A crank's connecting rod pushes and pulls a welded steel beam with up to 2 kN, in as many as 190 cycles a minute, and this piece ties the rod's wrist to the beam. The wrist axis is vertical, 35 mm out from the beam's flat end face, which is 80 wide and 100 high, and on its middle; an M12 x 45 bolt with a grip of 25 mm clamps a sleeve with a 30 mm flange whose underside must lie 50 mm above the beam's lower edge, level with the crank pin's seat. The rod's force acts 14 mm above that seat, its eye swings 4 mm above it, and a guard leaves 38 mm each side of the axis and 45 mm beyond it; 150 a year.

The bolt works under a reversing load, so thread length decides the thickness. I use 25 mm mild steel plate, laser-cut and welded to the beam. After the seat is cut, 23.5 mm of thread remains. The bolt fills 45 - 25 = 20 mm of it, 1.7 times its diameter.

The plan tapers from 60 mm at the beam to 44 mm at the rounded tip. That keeps a long weld at the root and stays inside the guard. At the root the force acts about 25 mm above the plate's middle: 2,000 x 25 / (60 x 25² / 6) = 8 N/mm², low enough for a weld that is loaded both ways.

Welding can tilt the plate, and a tilted wrist would load the rod's bearings on edge. So a 32 mm seat is spot faced 1.5 mm deep on the welded beam, and the thread is cut in the same set-up. The rim left round the seat still clears the rod by 2.5 mm.

The model, in CadQuery:

```python
"""Wrist lug.

The origin is on the wrist's axis at the seat's level, 35 mm out from the beam's end face and 50 mm above its lower edge; x points away from the beam.
"""

import cadquery as cq

THROW = 50
BEAM_X = THROW
BEAM_LENGTH = 1720
CRANK_X = 1150
ROD_LENGTH = 255
WRIST_X = CRANK_X + THROW - ROD_LENGTH
WRIST_LUG, WRIST_SEAT_D, WRIST_SEAT = 25, 32, 1.5  # the lug's thickness, and the spot face that keeps the rod's two bearings level

root = BEAM_X + BEAM_LENGTH / 2 - WRIST_X

result = (
    cq.Workplane("XY", origin=(0, 0, WRIST_SEAT - WRIST_LUG))
    .polyline([(root, -30), (22, -22), (22, 22), (root, 30)])
    .close()
    .extrude(WRIST_LUG)
    .edges("|Z and >X")
    .fillet(15)
    .faces(">Z")
    .workplane(origin=(0, 0, 0))
    .cboreHole(12, WRIST_SEAT_D, WRIST_SEAT)
)
```
